240,000 a year of these, forty to a reducer. Each lies loose in a half-round groove of 8.000 mm diameter, whose axis is 77 mm from the main axis. The groove is 23 mm long, and flat bearing rings close both ends.

Hardened disc lobes press on the open half and roll past, about 600 times a minute. We estimate up to 1.3 kN on one pin at rated torque and more in a crash. The pin may turn in its groove. Play between pin, groove and lobe goes straight into the robot's backlash, so it should be about 0.004 mm over the highest lobes, which vary slightly from disc to disc. Pins are dropped in by hand, in grease.

The pin is a plain roller, and its diameter is what matters: 7.996 nominal, 0.004 under the groove. Pins are sorted by size after grinding, so each reducer gets the grade that suits its discs. That is cheaper than holding every lobe to a micron.

Rolling contact under more than a kilonewton calls for through-hardened 100Cr6. At this volume the blanks are cropped from wire and squared up in a die, then hardened and ground centreless, a process that suits a plain cylinder with no shoulder.

A length of 22.8 leaves 0.2 of end play, so the pin can turn and the rings never clamp it. Chamfers of 0.8 at both ends guide it into the groove and keep a sharp edge off the lobes. Both ends are alike, so it can't go in wrong.

CAD program (build123d, mm):

```python
"""Ring pin."""

from build123d import *

PIN_D = 8
PIN_PLAY = 0.004                                    # over the highest lobes, set by the grade of the pins
PIN_EDGE = 0.8
PIN_L = 22.8
STANDING = (Align.CENTER, Align.CENTER, Align.MIN)
d = PIN_D - PIN_PLAY
length = PIN_L
edge = PIN_EDGE

with BuildPart() as pin:
    Cylinder(d / 2, length, align=STANDING)
    chamfer(pin.edges().filter_by(GeomType.CIRCLE), edge)

result = pin.part
```
